The left shoulder of an exoskeleton turns 12° down and 30° up on a fixed 20 mm axle, for two 6804 bearings 15 to 42 mm behind the back plate's front face. A circlip on the axle behind them and a ring bonded between their outer rings take the thrust. The axle's flange, 33 mm across, ends 14 mm back. From the axle, a warm 29-tooth gear (module 1.5, helix 20°, pressure angle 25°, shift +0.8) stands 65.3 mm up and 5 mm inward, 9 to 49 mm back. It drives this piece at 1.83:1 with 5 N m, 11 at peak. Round the gear, 23 mm back, sit the heads of M2.5 button screws, which reach 23.8 mm from its middle. The piece holds an upright 32 mm motor 97 mm back and 5 mm inward, flange 23 mm below the axle. A jaw bolts on 35.5 mm below, with M4 screws 17 and 54 mm back, 5 mm inward and 11 mm outward, and two 3 mm dowels 27 and 45 mm back, 1 mm inward. A cowl over the motor is held by two M2.5 screws in the outer face, 68 and 111 mm back and 16.5 mm below the axle. A 6 mm stop pin stands 32 mm from the axle, 9° inward of upright, ending 16 mm back. A twin turns beyond the spine, 33 mm inward. Two cables leave the axle rearward. Ten a year.

Gear, bearing housing and motor mount become one piece. Sintered PA12 bears the warm gear and can be hollow without supports; an 8 mm hole underneath empties the powder.

The ratio asks for 53 teeth, but 42° of travel needs only a sector, with a 5 mm rim behind it. At rated torque the tooth takes 5 / 0.0231 = 216 N. Its root sees 6 x 216 x 3.4 / (35 x 3.2²) = 12 MPa. The flanks carry idle teeth. The inner flank is cut back to 32.5 mm from the axle, so raised twins keep 1 mm.

Both bearing seats are one bore, cut from the front in one pass, which keeps them in line. A 17 mm way behind it passes the cables.

The stop pin runs in a slot: 20.1 / 0.032 = 628 N on 6 x 7 mm is 15 MPa.

Walls are 2.5 mm, the front 3 mm and the rear 5 mm, with 1.5 mm round the axle's flange and behind the circlip. An 11 mm high ring grips the motor with radial screws, and the underside has inserts and dowel holes for the jaw.

CAD program (CadQuery, mm):

```python
"""Left carrier. Sizes are written for the right arm (x rearward, y outward, z up); side = -1 gives the left, whose outer side is -y."""

import math
import cadquery as cq

RIGHT, LEFT = 1, -1
REAR = (1, 0, 0)
FRONT = (-1, 0, 0)
OUT = (0, 1, 0)
UP = (0, 0, 1)
DOWN = (0, 0, -1)
BEARINGS = {"624": (4, 13, 5, 6.9), "688": (8, 16, 5, 10.6), "698": (8, 19, 6, 11.5), "6800": (10, 19, 5, 12.9),
            "6900": (10, 22, 6, 13.8), "6901": (12, 24, 6, 15.8), "6804": (20, 32, 7, 23.8)}  # bore, outside, width, inner ring
INSERT_LENGTH = {2.5: 4, 3: 4, 4: 6}
LEAD_IN = 0.4
PRINT_PLAY = 0.3
PRESS = 0.06
DOWEL_PRESS = 0.03
SLIP = 0.05
LARGE = dict(d=42, length=48, neck=3, flange=33, pilot=16, circle=26, thread=3, dowel=(4, 12), dowels=26, radial=15, socket=14, seams=(10, 29, 44), grams=240, rated=5, peak=11, amps=2.5)
SMALL = dict(d=32, length=44, neck=2.5, flange=23, pilot=8, circle=16, thread=2.5, dowel=(3, 10), dowels=17.5, radial=7, socket=5, seams=(10, 21, 33, 40), grams=130, rated=2.4, peak=4.8, amps=1.5)
RADIAL_HOLE = 2.6
HEAD_SINK = 5.2
SHOULDER_Y = 28
PLATE_T = 8
MODULE, HELIX, PRESSURE, MOTOR_TEETH, CARRIER_TEETH, IDLE_TEETH, BACKLASH = 1.5, 20, 25, 29, 53, 34, 0.2  # sector and idle teeth are counted as on whole wheels
GEAR_SHIFT = {MOTOR_TEETH: 0.8, CARRIER_TEETH: -0.8, IDLE_TEETH: -0.8}
GEAR_PITCH = MODULE / math.cos(math.radians(HELIX))
GEAR_CENTRES = GEAR_PITCH * (MOTOR_TEETH + CARRIER_TEETH) / 2
RISE_AXIS = (5, -15)  # outward and up from the middle of the carrier's wheel
MESH_LEAN = math.degrees(math.asin(RISE_AXIS[0] / GEAR_CENTRES))
SECTOR_END, SECTOR_GROOVE, SHOULDER_GAP = 57, 2.8, 1  # its outer end's angle, its V groove's depth, and the room between two raised carriers
CARRIER_REACH = SHOULDER_Y + RISE_AXIS[0] - SHOULDER_GAP / 2
GEAR_X = 9
GEAR_FACE = 40
GEAR_SCREW_Z = PLATE_T + LARGE["radial"] - GEAR_X
AXLE_FLANGE = 6
RISE_BEARING_X = (15, 35)
CARRIER_X, CARRIER_OUT, CARRIER_IN, CARRIER_TOP, RING_Z, RING_R = 62, 24, -20, -17, (-37, -26), 20
CARRIER_WALL, CARRIER_FRONT, CARRIER_ROOF, POWDER_HOLE = 2.5, 3, -22.5, ((36, 14), 8)  # the carrier is hollow
WHEEL_BORE, WHEEL_BACK, HUB_END, HUB_LIP, CABLE_WAY = 32, 1.5, 44, 29.6, 17  # inside that bore: the wall behind the circlip, the hub's end and lip, the cables' way
WHEEL_ROOM, SECTOR_RIM = 21.5, 5  # the wheel is hollow: radius, and the rim under the working teeth
RISE_PIN, RISE_PIN_R, RISE_PIN_ANGLE = (6, 16), 32, 99  # the end stops' pin, and its place from the axle
RISE_SLOT_END = RISE_PIN[1] + 1
COWL_SCREWS = (68, 111)
SWING_X = 97
LINK_TOP = -38
BOW_TOP = -50.5
JAW_SCREWS = [(17, 0), (17, 16), (54, 0), (54, 16)]
JAW_DOWELS = [(27, 4), (45, 4)]
DOWEL_HOLES = {"carrier": (3.1, 5), "jaw": (3 - DOWEL_PRESS, 4)}  # across and deep
RISE_RANGE = (-12, 30)


def polar(r, angle, centre=(0, 0)):
    return centre[0] + r * math.cos(math.radians(angle)), centre[1] + r * math.sin(math.radians(angle))


def at_x(x):
    return cq.Workplane("YZ", origin=(x, 0, 0))


def at_z(z):
    return cq.Workplane("XY", origin=(0, 0, z))


def on_z(z, points):
    return [(x, y, z) for x, y in points]


def stop_slot(plane, r, pin, start, end):
    """A pin on the radius r meets its ends at these angles."""
    spare = math.degrees(PRINT_PLAY / r)
    start, end, half = start + spare, end - spare, pin / 2 + PRINT_PLAY
    middle = (start + end) / 2
    return (
        plane.moveTo(*polar(r + half, start))
        .threePointArc(polar(r + half, middle), polar(r + half, end))
        .threePointArc(polar(half, end + 90, polar(r, end)), polar(r - half, end))
        .threePointArc(polar(r - half, middle), polar(r - half, start))
        .threePointArc(polar(half, start - 90, polar(r, start)), polar(r + half, start))
        .close()
    )


def block(xs, ys, zs):
    middle = (sum(xs) / 2, sum(ys) / 2, sum(zs) / 2)
    return cq.Workplane("XY", origin=middle).box(abs(xs[1] - xs[0]), abs(ys[1] - ys[0]), abs(zs[1] - zs[0]))


def bore(points, way, *steps, lead=0):
    """Stepped holes in a face that looks along way; each step is (diameter, depth from the face)."""
    profile, top = [(0, 0)], 0
    for d, depth in steps:
        profile += [(d / 2 + lead, 0), (d / 2, -lead)] if lead and not top else [(d / 2, top)]
        top = -depth
        profile.append((d / 2, top))
    profile.append((0, top))
    hole = cq.Workplane("XZ").polyline(profile).close().revolve(360, (0, 0, 0), (0, 1, 0)).val()
    return cq.Workplane("XY").newObject([hole.moved(cq.Location(cq.Plane(p, normal=way))) for p in points])


def insert_holes(points, way, d, beyond=2):
    return bore(points, way, (d + 1, INSERT_LENGTH[d] + beyond))


def radial_hole(centre, angle, seat, outside):
    """A sunk, close hole for a screw that holds a module's case."""
    start = (*polar(outside, angle, centre[:2]), centre[2])
    return bore([start], (*polar(1, angle), 0), (HEAD_SINK, outside - seat), (RADIAL_HOLE, outside - seat + 6))


def handed(part, side):
    return part if side == RIGHT else part.mirror("XZ")


def helix_turn(teeth, length):
    return math.degrees(length * math.tan(math.radians(HELIX)) / (GEAR_PITCH * teeth / 2))


def gear_tip(teeth):
    return GEAR_PITCH * teeth / 2 + (1 + GEAR_SHIFT[teeth]) * MODULE


def gear_root(teeth):
    return gear_tip(teeth) - 2.25 * MODULE


def gear_teeth(centre, teeth, hand, first):
    """Helical involute teeth along x from GEAR_X, GEAR_FACE long; a tooth's middle starts at the angle first from the top."""
    r, alpha = GEAR_PITCH * teeth / 2, math.atan(math.tan(math.radians(PRESSURE)) / math.cos(math.radians(HELIX)))
    base, root, tip = r * math.cos(alpha), gear_root(teeth), gear_tip(teeth)
    thick = (math.pi * GEAR_PITCH - BACKLASH) / 2 + 2 * GEAR_SHIFT[teeth] * MODULE * math.tan(alpha)
    involute = lambda a: math.tan(a) - a
    half = lambda at: math.degrees(thick / (2 * r) + involute(alpha) - involute(math.acos(min(base / at, 1))))
    radii = [root + (tip - root) * k / 5 for k in range(6)]
    plane = cq.Plane((GEAR_X, *centre), xDir=UP, normal=REAR)
    outline = cq.Workplane(plane).moveTo(*polar(root, first - half(root)))
    for k in range(teeth):
        middle = first + k * 360 / teeth
        rising, falling = ([polar(at, middle + way * half(at)) for at in radii] for way in (-1, 1))
        outline = (
            outline.spline(rising[1:], includeCurrent=True)
            .threePointArc(polar(tip, middle), falling[-1])
            .spline(falling[-2::-1], includeCurrent=True)
            .threePointArc(polar(root, middle + 180 / teeth), polar(root, middle + 360 / teeth - half(root)))
        )
    return outline.close().twistExtrude(GEAR_FACE, hand * helix_turn(teeth, GEAR_FACE))


def gear_groove(centre, teeth, depth):
    """The V round a gear in which the heads of the module's screws pass."""
    tip, z = gear_tip(teeth), GEAR_SCREW_Z
    return (
        cq.Workplane("XY", origin=(GEAR_X, *centre))
        .polyline([(z, tip - depth), (z + depth + 1, tip + 1), (z - depth - 1, tip + 1)])
        .close()
        .revolve(360, (0, 0, 0), (1, 0, 0))
    )


RISE_SEAT, RISE_SEAT_END = BEARINGS["6804"][1] - PRESS, RISE_BEARING_X[1] + BEARINGS["6804"][2]
SWING_SCREWS, SMALL_SEAT = (-90, -45, 0, 45, 90), SMALL["d"] / 2 + 2.25
CARRIER_SECTION = (CARRIER_OUT, CARRIER_TOP), (CARRIER_OUT, BOW_TOP), (-8, BOW_TOP), (CARRIER_IN, RING_Z[0]), (CARRIER_IN, CARRIER_TOP)


def wheel_room():
    """The hollow behind the wheel's bore. It leaves the teeth their rims, the inner flank its wall, and the stop pin's slot a solid bed."""
    floor = GEAR_X + CARRIER_FRONT
    length = GEAR_FACE - CARRIER_FRONT - CARRIER_WALL
    about_axis = at_x(floor).center(*RISE_AXIS)
    rims = about_axis.circle(gear_root(CARRIER_TEETH) - SECTOR_RIM).extrude(length)
    flanks = (
        at_x(floor).center(*RISE_AXIS)
        .transformed(rotate=(0, 0, 180 - RISE_RANGE[1]))
        .rect(2 * (CARRIER_REACH - CARRIER_WALL), 2 * GEAR_CENTRES)
        .extrude(length)
    )
    inner, outer = RISE_PIN_R - RISE_PIN[0], GEAR_CENTRES
    slot_bed = (
        at_x(floor).center(*RISE_AXIS)
        .moveTo(outer, 0)
        .threePointArc((0, outer), (-outer, 0))
        .lineTo(-inner, 0)
        .threePointArc((0, inner), (inner, 0))
        .close()
        .extrude(RISE_SLOT_END + CARRIER_WALL - floor)
    )
    return (
        at_x(floor).circle(WHEEL_ROOM).extrude(length)
        .intersect(rims)
        .intersect(flanks)
        .cut(slot_bed)
        .union(at_x(GEAR_X + GEAR_FACE).circle(WHEEL_BORE / 2).extrude(-GEAR_FACE / 2))
    )


def carrier_wheel(side):
    """The working sector about the rise axis, and the idle teeth round the wheel's middle. The teeth of both sides have the same hand."""
    axis, far, raised = (side * RISE_AXIS[0], RISE_AXIS[1]), GEAR_CENTRES, 180 - RISE_RANGE[1]
    end, flank = polar(gear_root(CARRIER_TEETH), SECTOR_END), polar(CARRIER_REACH, raised)

    def about_axis(*corners):
        points = [(axis[0] + side * y, axis[1] + z) for y, z in corners]
        return at_x(GEAR_X - 1).polyline(points).close().extrude(GEAR_FACE + 2)

    fan = about_axis((0, 0), end, (end[0], far), polar(far, raised))
    sector = (
        gear_teeth(axis, CARRIER_TEETH, -1, side * MESH_LEAN)
        .intersect(fan)
        .cut(gear_groove(axis, CARRIER_TEETH, SECTOR_GROOVE))
    )
    # the inner flank clears the other carrier when both shoulders are raised
    clearance = about_axis(polar(far, raised - 90, flank), flank, (-CARRIER_REACH, 0), (-far, 0), (-far, far))
    return (
        gear_teeth((0, 0), IDLE_TEETH, -1, 0)
        .cut(gear_groove((0, 0), IDLE_TEETH, SECTOR_GROOVE))
        .cut(fan)
        .union(sector)
        .cut(clearance)
    )


def make_carrier(side):
    """Its origin is in the middle of its wheel, at the back plate's front face. It is nylon, because its teeth bear on the warm motor gear all session."""
    axis, back, mouth = (side * RISE_AXIS[0], RISE_AXIS[1]), GEAR_X + GEAR_FACE, GEAR_X + AXLE_FLANGE - 0.5
    hub_d = BEARINGS["6804"][1] + 2 * CARRIER_WALL
    hub = at_x(GEAR_X).center(*RISE_AXIS).circle(hub_d / 2).extrude(GEAR_FACE)

    # the stop pin's slot
    slot = stop_slot(
        at_x(GEAR_X).center(*RISE_AXIS), RISE_PIN_R, RISE_PIN[0], *[RISE_PIN_ANGLE - angle for angle in RISE_RANGE[::-1]]
    ).extrude(RISE_SLOT_END - GEAR_X)
    room = (
        at_x(GEAR_X + CARRIER_FRONT)
        .polyline(CARRIER_SECTION)
        .close()
        .offset2D(-CARRIER_WALL)
        .extrude(CARRIER_X - GEAR_X - CARRIER_FRONT - 2 * CARRIER_WALL)
        .cut(block((GEAR_X, CARRIER_X), (CARRIER_IN, CARRIER_OUT), (CARRIER_TOP, CARRIER_ROOF)))
        .cut(block((GEAR_X + GEAR_FACE - CARRIER_WALL, CARRIER_X), (CARRIER_IN, CARRIER_OUT), (CARRIER_TOP, RING_Z[1])))
        .cut(at_z(BOW_TOP).pushPoints(JAW_SCREWS).circle(11 / 2).extrude(10))
        .cut(at_z(BOW_TOP).pushPoints(JAW_DOWELS).circle(8 / 2).extrude(7))
        .union(wheel_room())
        .cut(hub)
        .union(at_x(HUB_END).circle(WHEEL_BORE / 2).extrude(back - HUB_END))  # the circlip passes here, behind the hub's end
        .union(slot)
    )

    ring = (
        at_z(RING_Z[0])
        .moveTo(CARRIER_X, CARRIER_IN)
        .lineTo(SWING_X, -RING_R)
        .threePointArc(polar(RING_R, -45, (SWING_X, 0)), (SWING_X + RING_R, 0))
        .lineTo(SWING_X + RING_R, CARRIER_OUT)
        .lineTo(CARRIER_X, CARRIER_OUT)
        .close()
        .extrude(RING_Z[1] - RING_Z[0])
    )
    body = (
        at_x(GEAR_X)
        .polyline(CARRIER_SECTION)
        .close()
        .extrude(CARRIER_X - GEAR_X)
        .edges("|Y and >X and >Z")
        .chamfer(CARRIER_TOP - RING_Z[1] - 0.5)
        .union(ring)
        .cut(bore(on_z(BOW_TOP, POWDER_HOLE[:1]), DOWN, (POWDER_HOLE[1], CARRIER_WALL)))
        .union(hub)
        .cut(bore([(SWING_X, 0, RING_Z[1])], UP, (SMALL["d"] + SLIP, RING_Z[1] - LINK_TOP - SMALL["neck"]), (SMALL["flange"] + 3, 12), lead=LEAD_IN))
    )
    for angle in SWING_SCREWS:
        body = body.cut(radial_hole((SWING_X, 0, LINK_TOP + SMALL["radial"]), angle, SMALL_SEAT, 34))
    body = body.cut(insert_holes(on_z(BOW_TOP, JAW_SCREWS), DOWN, 4))
    body = body.cut(bore(on_z(BOW_TOP, JAW_DOWELS), DOWN, DOWEL_HOLES["carrier"], lead=0.3))
    if side == LEFT:
        body = body.cut(insert_holes([(x, CARRIER_OUT, sum(RING_Z) / 2) for x in COWL_SCREWS], OUT, 2.5, 1))

    return (
        handed(body, side)
        .union(carrier_wheel(side))
        .cut(handed(room, side))
        .cut(bore([(GEAR_X, *axis)], FRONT, (LARGE["flange"] + 1, mouth - GEAR_X), (HUB_LIP, GEAR_FACE - WHEEL_BACK), (CABLE_WAY, CARRIER_X - GEAR_X)))
        .cut(bore([(mouth, *axis)], FRONT, (RISE_SEAT, RISE_SEAT_END - mouth), lead=LEAD_IN))
    )


result = make_carrier(LEFT)
```
